Carton dust must be kept from the bearings of a conveyor roller. A still cover on each end of the fixed shaft does this, while the roller's body turns round it. Distances are measured outward from a step on the shaft.

- Shaft: 14 mm, stepping up to 15 mm at zero, where the cover stops. A groove 13.2 mm across and 2 mm wide is centred at 2.
- Turning body: its face is at 5, with a recess 39 mm across at its narrowest. Inside the recess a ring-shaped lip, 34.6 mm across at most, rises to 2.3. The groove between them is open to 1 mm below zero.
- Keep at least 0.4 mm from everything that turns.
- The frame's nearer rail is at 12 and must not touch the cover.
- It pushes on by hand, stays on, and pulls off with pliers for bearing changes.
- −5 to +40 °C; 20,000 a year.

The recess and lip invite a labyrinth: a skirt 38 mm across dips between them down to the level of the step. It leaves 0.5 to 0.7 mm on each side and 1 mm at the end, so dust has to turn twice.

Polypropylene is flexible enough for a snap fit and carries no load here. It must be a copolymer, as plain homopolymer turns brittle near 0 °C and the snap has to work down to −5 °C. The part is a straight-pull moulding with walls of about 1.5 mm, a skirt of about 1.1 mm, and draft on both.

A sleeve grips the shaft with up to 0.1 mm of interference. Inside it a bead, 13.4 mm at the crest, drops into the shaft's groove. The bead is ramped both ways: gently for pushing on, and at about 40° on the return, so that the cover holds but still comes off. Pliers grip a raised boss, 23 mm across and 2.5 mm high. The whole cover is 8 mm long, which leaves at least 4 mm to the rail.

The model, in FreeCAD:

```python
"""End cover. Its outer face is at z = 0 and z runs inward, so the step on the shaft is at z = 8."""

from math import radians, sin, tan

import FreeCAD as App
import Part
from FreeCAD import Vector

DRAFT = 1
EDGE_R = 0.4
COVER_D, COVER_RISE, COVER_R = 38, 0.7, 1.5
BOSS_D, BOSS_H = 23, 2.5
COVER_WALL, SKIRT_T, COVER_L, COVER_GRIP = 1.5, 1.2, 8, 0.1
BEAD_H, BEAD_W, BEAD_PLAY = 0.3, 1.6, 0.2  # ramped both ways, so that the cover pulls off again
END_D = 14
COVER_BEAD_Z = 6
COVER_CREST_Z = COVER_BEAD_Z - BEAD_W / 2 + BEAD_H


def taper(length, draft=DRAFT):
    """What the draft takes off a diameter over a length."""
    return 2 * length * tan(radians(draft))


def section(*corners):
    """Half section to revolve. A corner is (diameter, z), or (diameter, z, radius) if it is rounded.

    The last corner is sharp.
    """
    points = [Vector(d / 2, 0, z) for d, z, *_ in corners]
    edges = []
    last = points[-1]
    for i, corner in enumerate(corners):
        point = points[i]
        if len(corner) == 3:
            radius = corner[2]
            back = (points[i - 1] - point).normalize()
            ahead = (points[i + 1] - point).normalize()
            half_angle = back.getAngle(ahead) / 2
            setback = radius / tan(half_angle)
            start, end = point + back * setback, point + ahead * setback
            middle = point + (back + ahead).normalize() * (radius / sin(half_angle) - radius)
            edges.append(Part.LineSegment(last, start).toShape())
            edges.append(Part.Arc(start, middle, end).toShape())
            last = end
        else:
            edges.append(Part.LineSegment(last, point).toShape())
            last = point
    return Part.Face(Part.Wire(edges))


bore, bead_d, hub_d = END_D, END_D - 2 * BEAD_H, END_D + 2 * COVER_WALL
hollow_d, skirt_bore = BOSS_D - 2 * COVER_WALL, COVER_D - 2 * SKIRT_T
edge_z = BOSS_H + COVER_RISE
skirt_taper = taper(COVER_L - edge_z)
half = section((bore, 0), (BOSS_D - taper(BOSS_H), 0, EDGE_R), (BOSS_D, BOSS_H, EDGE_R),
               (COVER_D - skirt_taper, edge_z, COVER_R), (COVER_D, COVER_L),
               (skirt_bore + skirt_taper, COVER_L), (skirt_bore, edge_z + COVER_WALL, EDGE_R),
               (hollow_d + taper(BOSS_H), BOSS_H + COVER_WALL, COVER_R), (hollow_d, COVER_WALL, EDGE_R),
               (hub_d, COVER_WALL, EDGE_R), (hub_d - taper(COVER_L), COVER_L),
               (bore + BEAD_PLAY, COVER_L), (bead_d, COVER_CREST_Z),
               (bore - COVER_GRIP, COVER_CREST_Z - BEAD_H))
cover = half.revolve(Vector(0, 0, 0), Vector(0, 0, 1), 360)

result = cover
Part.show(result)
```
